Battery door in the back of a small talking sign. Toy rules apply: a tool to open it, and the screw stays with the door.

Datum: the cell's centre; depths from the sign's outer face.

- Coin cell 20 x 3.2 mm, its outer face 1.2 deep. A spring pushes it outward with up to 1.3 N, and the door must hold it.
- Opening in the 1.2 mm wall: round, 21.3; a slot above, 5.3 wide, up to 13.15; a pocket below, 6.5 wide, centred at -13.2 and 2.6 deep.
- An M2 thread begins at the pocket's floor.
- Screw: M2 x 4, head 4 mm wide and 1.6 high, shank waisted to 1.5 over the first 1.8.
- Behind the wall above the slot it is hollow, up to a switch at 14.7.
- The outside is flush, the screw's head too.
- 60,000 a year.

One screw is enough if the other end hooks in. The door is a 21 mm disc, 1.2 mm thick like the wall round it, with 0.15 mm of play. A 5 mm tab above ends in a hook that reaches about 1 mm under the sign's wall and stops 0.5 short of the switch. The door tilts in there and swings shut over the cell.

Below, an ear goes down into the pocket and takes the screw. Its hole is 1.7 mm, smaller than the M2 thread. The screw is turned through it once; then its 1.5 mm waist runs free in the 1 mm floor, and the thread can't slip back out. Undone, the screw stays in the door and serves to lift it.

ABS is tough enough for the hook at this light load. It is moulded in one pull, with the gate on the hook's hidden end.

The part in build123d (millimetres):

```python
"""Sign door. Hooks under the back at its top. The screw is turned once through the undersize hole in its ear; then its waist runs free there, and it stays in the door and lifts it.

z is the height over the sign's foot, with the cell's centre at 18.5; y runs outward from the seam inside the sign, with the outer face at 5."""

import math
from build123d import *

RIB = 1.2
LARGE_WELL = 4.2
SIGN_DEEP = 5
SIGN_WALL = 1.2
COIN_Z = 18.5
DOOR_D = 21
DOOR_TOP = 31.5
DOOR_HOOK = (5, 1.1)
DOOR_SCREW, DOOR_EAR_D, DOOR_EAR_Y, DOOR_SEAT = (0, 5.3), 6.2, 2.4, 3.4
WAIST_D = 1.5


def tan(degrees):
    return math.tan(math.radians(degrees))


def across(y, way=-1):
    """The upright plane at y. It looks to the front (way -1) or to the back (way 1)."""
    return Plane((0, y, 0), x_dir=(-way, 0, 0), z_dir=(0, way, 0))


def pin(start, way, d, length, draft=0):
    """A round boss or hole, d across at its start, widening by the draft."""
    plane = Plane(start, z_dir=way)
    return Solid.make_cone(d / 2, d / 2 + length * tan(draft), length, plane) if draft else Solid.make_cylinder(d / 2, length, plane)


def pins_y(points, y, length, d, draft=0):
    return [pin((x, y, z), (0, math.copysign(1, length), 0), d, abs(length), draft) for x, z in points]


def block(x, y, z):
    """A box between two values on each axis."""
    return Solid.make_box(*(abs(b - a) for a, b in (x, y, z)), Plane(tuple(min(v) for v in (x, y, z))))


def one(part):
    solids = part.part.solids()
    assert len(solids) == 1
    return solids[0]


SIGN_INSIDE = SIGN_DEEP - SIGN_WALL
COIN = [(0, COIN_Z)]


def door_body(grow):
    """The cell door without its hook and holes: a disc with a tab above and a sunk ear below."""
    with BuildPart() as part:
        with BuildSketch(across(SIGN_DEEP + grow)):
            with Locations(*COIN):
                Circle(DOOR_D / 2 + grow)
                Rectangle(DOOR_HOOK[0] + 2 * grow, DOOR_TOP - COIN_Z + grow, align=(Align.CENTER, Align.MIN))
            with Locations(DOOR_SCREW):
                Circle(DOOR_EAR_D / 2 + grow)
                Rectangle(DOOR_EAR_D + 2 * grow, DOOR_EAR_D, align=(Align.CENTER, Align.MIN))
        extrude(amount=SIGN_WALL + grow)
        add(pins_y([DOOR_SCREW], DOOR_EAR_Y, SIGN_INSIDE - DOOR_EAR_Y, DOOR_EAR_D + 2 * grow))
    return one(part)


w, t = DOOR_HOOK
with BuildPart() as part:
    add(door_body(0))
    add(block((-w / 2, w / 2), (SIGN_INSIDE - t, SIGN_INSIDE), (DOOR_TOP - t, DOOR_TOP + RIB)))
    add(pins_y([DOOR_SCREW], DOOR_SEAT, SIGN_DEEP, LARGE_WELL), mode=Mode.SUBTRACT)
    add(pins_y([DOOR_SCREW], 0, SIGN_DEEP, WAIST_D + 0.2), mode=Mode.SUBTRACT)

result = one(part)
```
